Background: in an automatic cooking station, a heavy tilting wok hangs between two pairs of posts. Each pair stands on a horizontal member under the counter. Design that member.

- It spans 596.5 mm, from the rear face of a front sheet to the front face of a 30 mm square upright, and is held at both; all its neighbours are stainless steel.
- Two 30 mm square posts stand over it, centred 199.5 and 389.5 mm from its front end. The 1.5 mm counter sheet lies between.
- Worst case, as the wok's drive reverses: 800 N down on one post and 465 N up on the other, either way round.
- Sag under 1 mm, as a shaft runs in bearings above.
- Wet, salty cupboard air.
- 800 a year.

The posts and the upright are 30 mm square, so a 30 mm tube puts its side walls straight under those of the posts and flush with the upright's. I take 304 stainless for the salty air, with a 2 mm wall.

Its section modulus is (30⁴ − 26⁴) / 12 / 15 = 1,961 mm³. With 800 N down on the rear post and 465 N up on the front one, the rear end carries 367 N. The moment at the rear post is 367 × 207 = 76 N·m, which gives 39 MPa, far below the yield of about 205 MPa. Even a lone 800 N at mid-span would bend it only 0.6 mm, so stiffness is also covered.

It is sawn square to 596.5 mm and has no holes: everything that meets it is welded, and a closed wall leaves no openings for dirt once the ends are welded.

The model, in OpenSCAD:

```openscad
// Beam.

$fn = 96;

SKIN = 1.5;
SPLASH_Y = 628;
TUBE = 30; // inner frame
TUBE_WALL = 2;
BEAM_LENGTH = SPLASH_Y - TUBE - SKIN;
eps = 0.01;

module rounded_square(size, r) {
    offset(r = r)
        square(size - 2 * r, center = true);
}

// Runs along x from the origin.
module square_tube(size, wall, length) {
    rotate([90, 0, 90])
        difference() {
            linear_extrude(length)
                rounded_square(size, wall + 0.5);
            translate([0, 0, -eps])
                linear_extrude(length + 2 * eps)
                    rounded_square(size - 2 * wall, 0.5);
        }
}

// carries the counter and the posts
module beam() {
    square_tube(TUBE, TUBE_WALL, BEAM_LENGTH);
}

beam();
```
